Design the pressure tube of a gas-charged scooter damper, 20,000 a year. It also carries the spring's adjusting collar. Distances run from the seal head's shoulder, which seats on the tube's end.

- **Seal head:** M31 x 1 thread from 1.6 to 7 mm, then a 27.9 mm nose to 20.5 mm. Its O-ring, 29 mm outside when free, sits at 13 to 16 mm.
- **Pistons:** 27.6 mm, with guide strips and O-ring for a 28 mm bore. The floating piston rests from 94 to 105.5 mm and needs 17.5 mm behind it.
- **Top cap:** M36 x 1.5 female thread from 102 to 115 mm, then a 33.4 mm sealing bore from 117.7 mm to its floor, where the tube seats.
- **Collar and lock ring:** M36 x 1.5, working between 67 and 101 mm, fitted from the seal head's end.

Pressure peaks at 105 bar. The collar pushes with up to 3,800 N, and the seal head pulls with 6,000 N. Weight matters, and road salt reaches the outside.

Drawn 6061-T6 tube keeps the weight down. It is turned and threaded, honed to 28 mm, hard anodised against wear and salt, and polished in the bore. The length is 105.5 + 17.5 = 123 mm.

The first 51 mm is plain at 34 mm, so the rings slide over it to reach the M36 thread. That thread runs on to 114 mm and serves rings and cap alike.

At the cap end a 33.3 mm spigot has a groove with a 31 mm floor. A 1.5 mm O-ring there is squeezed into 1.2 mm, or 20%, and its 34 mm outside passes the cap's thread. This is the thinnest pressurised wall, 1.5 mm: 10.5 × 14 / 1.5 = 98 MPa.

At the mouth, a cone from 29.9 to 28 mm leads the seal head's O-ring in. The wall outside the M31 thread has 153 mm², so 6,000 N gives 39 MPa.

CAD program (OpenSCAD, mm):

```openscad
// Body.

$fn = 96;
eps = 0.01;

EDGE = 0.5;  // usual chamfer
RING_M = 36;
HEAD_M = 31;

BODY_D = 34;
BODY_L = 123;
BODY_PLAIN_L = 51;

BORE = 28;
BORE_PLAY = 0.1;
MOUTH_THREAD_L = 8.5;
MOUTH_L = 10;
MOUTH_LEAD = 2.4;

// for an O-ring 31 x 1.5, which clears the cap's thread
SEAL_D = 33.4;
SEAL_L = 8;
SEAL_GROOVE_D = 31;
SEAL_GROOVE_W = 2;
SEAL_GROOVE_Z = 118.5;

// A diameter from z0 to z1 with a chamfer at each end; a bore's chamfers are negative.
function wall(d, z0, z1, first = EDGE, last = EDGE) = concat(
    first != 0 ? [[d / 2 - first, z0]] : [],
    [[d / 2, z0 + abs(first)], [d / 2, z1 - abs(last)]],
    last != 0 ? [[d / 2 - last, z1]] : []
);

// An outline revolved about Z, round a bore.
module turned(outside, bore) {
    rotate_extrude()
        polygon(concat(outside, [for (i = [len(bore) - 1 : -1 : 0]) bore[i]]));
}

module ring(d, bore, height, z = 0) {
    translate([0, 0, z])
        difference() {
            cylinder(d = d, h = height);
            translate([0, 0, -eps])
                cylinder(d = bore, h = height + 2 * eps);
        }
}

BODY_OUTSIDE = concat(
    wall(BODY_D, 0, BODY_PLAIN_L, 0.3, 0),
    [[RING_M / 2, BODY_PLAIN_L + 1], [RING_M / 2, BODY_L - SEAL_L - 1]],
    wall(SEAL_D - BORE_PLAY, BODY_L - SEAL_L, BODY_L, 0, EDGE)
);
BODY_BORE = concat(
    wall(HEAD_M, 0, MOUTH_THREAD_L, -0.3, 0),
    [[HEAD_M / 2 - 0.55, MOUTH_THREAD_L], [HEAD_M / 2 - 0.55, MOUTH_L]],
    wall(BORE, MOUTH_L + MOUTH_LEAD, BODY_L, 0, -0.3)
);

difference() {
    turned(BODY_OUTSIDE, BODY_BORE);
    ring(RING_M, SEAL_GROOVE_D, SEAL_GROOVE_W, SEAL_GROOVE_Z);
}
```
